This plate closes the hub of a small quadcopter from above; a 2 mm plate closes it from below. Between them lie the roots of four arms, 5 mm thick and 12 mm wide, at 45° to the nose.

Taking the hub's centre as datum, each arm has M3 bolts at 21.6 and 42 mm. The inner four form the 30.5 mm square that also carries the circuit boards above. A battery strap 16 mm wide passes over the plate from side to side through the centre. Its two uprights stand 38 mm apart, inside to inside, and it should be drawn down flat on the plate.

In a crash each arm brings a bending moment of 11 N·m into the hub. The craft is close to its weight limit. Yearly need: 1,500.

With the lower plate this one forms a sandwich, 7 mm between the mid-planes. The two arms on one side together bring 2 × 11,000 × cos 45° = 15,600 N·mm, or 15,600 / 7 = 2,200 N in each skin.

I use 2 mm carbon and epoxy sheet, routed. A 16 mm lightening hole in the middle leaves 22 mm straight across, so the stress is 2,200 / (22 × 2) = 50 MPa, against at least 450 MPa for the sheet.

The body is a 38 mm square, exactly the distance between the strap's uprights, so the strap lies flat and pulls straight down. Four lobes, 14 mm wide, follow the arms out to 48 mm and cover the outer bolts. All eight bolt holes are 3.2 mm, and the corners between lobes and square are rounded to 3 mm.

CAD program (FreeCAD, mm):

```python
"""Top plate."""

import FreeCAD as App
import Part
from FreeCAD import Vector
from math import cos, radians, sin

BOLT_HOLE = 3.2  # M3 clearance
ARM_ANGLES = (-45, 45, 135, 225)
ROOT_BOLT_R = 42
PLATE_T, LOBE_R, LOBE_W, PLATE_BLEND = 2, 48, 14, 3
TOP_PLATE_W, TOP_PLATE_HOLE = 38, 16  # lightening hole
STACK = 30.5
STACK_HOLES = tuple((sx * STACK / 2, sy * STACK / 2) for sx, sy in ((1, -1), (1, 1), (-1, 1), (-1, -1)))


def polar(r, angle):
    return r * cos(radians(angle)), r * sin(radians(angle))


def plate_holes():
    return [*STACK_HOLES, *(polar(ROOT_BOLT_R, a) for a in ARM_ANGLES)]


def slot(length, width, angle):
    r = width / 2
    x = length / 2 - r
    edges = [
        Part.LineSegment(Vector(-x, -r, 0), Vector(x, -r, 0)).toShape(),
        Part.Arc(Vector(x, -r, 0), Vector(x + r, 0, 0), Vector(x, r, 0)).toShape(),
        Part.LineSegment(Vector(x, r, 0), Vector(-x, r, 0)).toShape(),
        Part.Arc(Vector(-x, r, 0), Vector(-x - r, 0, 0), Vector(-x, -r, 0)).toShape(),
    ]
    solid = Part.Face(Part.Wire(edges)).extrude(Vector(0, 0, PLATE_T))
    return solid.rotated(Vector(0, 0, 0), Vector(0, 0, 1), angle)


def plate_plan(*rectangles):
    """Rectangles, each by its width, tail and nose, with a lobe along each arm."""
    parts = [Part.makeBox(width, tail + nose, PLATE_T, Vector(-width / 2, -tail, 0)) for width, tail, nose in rectangles]
    parts += [slot(2 * LOBE_R, LOBE_W, angle) for angle in ARM_ANGLES[:2]]
    plan = parts[0].multiFuse(parts[1:]).removeSplitter()

    def on_sides(v):
        return any(min(abs(abs(v.x) - width / 2), abs(v.y + tail), abs(v.y - nose)) < 0.01 for width, tail, nose in rectangles)

    upright = [e for e in plan.Edges if abs(e.CenterOfMass.z - PLATE_T / 2) < 0.01]
    return plan.makeFillet(PLATE_BLEND, [e for e in upright if on_sides(e.CenterOfMass)])


plate = plate_plan((TOP_PLATE_W, TOP_PLATE_W / 2, TOP_PLATE_W / 2))
holes = [Part.makeCylinder(BOLT_HOLE / 2, PLATE_T + 2, Vector(x, y, -1)) for x, y in plate_holes()]
holes.append(Part.makeCylinder(TOP_PLATE_HOLE / 2, PLATE_T + 2, Vector(0, 0, -1)))

result = plate.cut(Part.makeCompound(holes))
Part.show(result)
```
